In a spring-thrown switch, this piece turns the swing of a hardened 8 mm crank pin into a 26 mm slide to the right and back; 2,000 are needed a year. From the housing's centre, the pin swings at 54 mm radius about a shaft at height 30, from 28° left to 32° right of straight down, and must start the slide 10° past the bottom on the way right, but at the bottom on the way back. The piece drives a bar, 22 mm wide and 12 mm high, that starts at (-7, 0), carries a 4 mm signalling pin at (-43, 9.5), and runs in a pocket 5.5 mm deep from x = -55.5 to 55.5 and height -36.3 to 16.3, with 6 mm of overrun each way; normal drag is 370 N, but if contacts weld the pin pushes with (43 + 31 Nm) / 53 mm = 1.4 kN.

The pin must travel a good way before anything moves, so it runs in a window 43 mm wide. The right flank is at x = 13.4, where the pin touches it 10° past the bottom. The left flank meets the returning pin at the bottom.

From first touch to the end the pin moves only 19.2 mm sideways, too little for the slide. It also rises 7.4 mm, so the window's upper right corner slopes at 45° and turns that rise into travel. Together they push the piece 25.7 mm, and momentum does the rest.

The pin pushes up to 24 mm below the bar's middle and tries to tilt the piece. The outline is therefore 52 mm high, a close fit in the pocket, which keeps it straight. The bar's hole has 0.3 mm of play along the slide and 2 mm across it, where nothing is driven.

It is laser cut from 5 mm C45 and hardened to 42 HRC, because the hardened pin strikes both flanks.

CAD program (build123d, mm):

```python
"""Fork. It rides on the coupling bar. The knee pin crosses the window idle and meets the right flank well past dead centre;
that flank's slope turns the pin's rise into the rest of the stroke. The left flank closes the contacts."""

from math import cos, hypot, radians, sin
from build123d import *

GAP = 0.3
STROKE = 26
SHIFT = -7  # of the closed contacts from their pole's middle, which leaves room for the overrun
COUPLING_W = 22
COUPLING_T = 12
SHAFT_Z = 30
ON_ANGLE, PICK_UP, OFF_ANGLE = -28, 10, 32  # the contacts stay shut until the toggle has reached PICK_UP
CRANK = 54
PIN_D = 8
LINK_T = 5
FORK_X = (-49, 23)
FORK_Z = (-36, 16)
AUX_PIN, AUX_AT = 4, (-43, 9.5)  # follows the contacts, and works the lever of an add-on auxiliary switch
(KNEE_X, KNEE_Z), (PICK_X, _), (OFF_X, OFF_Z) = [(CRANK * sin(radians(a)), SHAFT_Z - CRANK * cos(radians(a))) for a in (ON_ANGLE, PICK_UP, OFF_ANGLE)]
CUT = Mode.SUBTRACT

r = PIN_D / 2
left, right, low, high = KNEE_X - r - GAP, PICK_X + r, SHAFT_Z - CRANK - r - 0.7, OFF_Z + r + 0.7
slope = OFF_X - STROKE + GAP + OFF_Z + hypot(r, r)  # x + y along the 45 degree flank
with BuildPart() as fork:
    with BuildSketch(mode=Mode.PRIVATE) as window:
        Polygon((left, low), (right, low), (right, slope - right), (slope - high, high), (left, high), align=None)
        fillet(window.vertices(), 2.5)
    with BuildSketch():
        with Locations((sum(FORK_X) / 2, sum(FORK_Z) / 2)):
            RectangleRounded(FORK_X[1] - FORK_X[0], FORK_Z[1] - FORK_Z[0], 3)
        add(window.sketch, mode=CUT)
        with Locations((SHIFT, 0)):
            RectangleRounded(COUPLING_W + GAP, COUPLING_T + 2, 0.5, mode=CUT)
        with Locations(AUX_AT):
            Circle(AUX_PIN / 2, mode=CUT)
    extrude(amount=LINK_T)

result = fork.part
```
